Six hoses of a dredging robot's tether end at one bulkhead under its rear deck. Positions are along x from the robot's centre line.

- Ports in one row: G1/2 at -75, -25, 130 and 200, and G3/4 at 60 and 320.
- Every port takes a coupling from below and a hose fitting from above. Their threads are 12 mm long at G1/2 and 13 mm at G3/4.
- Both ends seal on captive rings, which need flat faces of 34 mm (G1/2) and 42 mm (G3/4), square to the thread.
- Oil pressure is up to 160 bar, including at -75. A separate rope takes the tether's pull.
- It lies against the flat underside of the steel deck, which has a hole over each port, 40 mm at G1/2 and 48 mm at G3/4. It crosses a hull wall at x 250 to 255. The wall may be notched 60 wide and 40 deep.
- It works under water. 60 are needed a year.

Six separate bulkhead fittings would each need holding while a hose is tightened. One solid bar holds them all, so I saw it from S235 flat, which welds to the deck.

The thickness comes from the threads. Two G3/4 ends need 26 mm, and each side loses 1 mm to its spot face, so 30 mm leaves 2 mm between them. The width of 50 mm leaves 4 mm beside the 42 mm faces. At 450 mm long, the bar ends 1 mm past the first port's sealing face.

The thinnest wall is at that end, 7.5 mm outside a 21 mm thread. At 160 bar it sees about 22 MPa on average, and 32.5 MPa at the thread. Each port is drilled through, and both its ends are spot-faced with a cutter whose pilot runs in the bore. It is then tapped right through from one side, so both ends share one thread, square to both faces. Tapping from each end won't do: the tap's lead is about 3 mm long, and would run through the 2 mm into the other end's thread.

The part in build123d (millimetres):

```python
"""Tether bar. The origin is the middle of its top, which lies against the deck, at x = 132 from the robot's centre line."""

from build123d import *

Z = Vector(0, 0, 1)
HIGH = (Align.CENTER, Align.CENTER, Align.MAX)
G12 = 21
G34 = 26.4
TETHER_BAR = (450, 50, 30)
TETHER_PORTS = ((-75, G12), (-25, G12), (60, G34), (130, G12), (200, G12), (320, G34))  # 30 or more of room for a hand beside the hull wall
SPOT_FACE, SPOT_DEPTH = {G12: 34, G34: 42}, 1  # ISO 1179-1 ports
TETHER_X = 132


def bore(d, depth, at, way=-Z):
    """A hole from the point at along way, to be subtracted."""
    return Solid.make_cylinder(d / 2, depth, Plane(at, z_dir=way))


with BuildPart() as bar:
    Box(*TETHER_BAR, align=HIGH)
    for x, d in TETHER_PORTS:
        add(bore(d, TETHER_BAR[2], (x - TETHER_X, 0, 0)), mode=Mode.SUBTRACT)
        add([bore(SPOT_FACE[d], SPOT_DEPTH, (x - TETHER_X, 0, z), way) for z, way in ((0, -Z), (-TETHER_BAR[2], Z))], mode=Mode.SUBTRACT)

result = bar.part
```
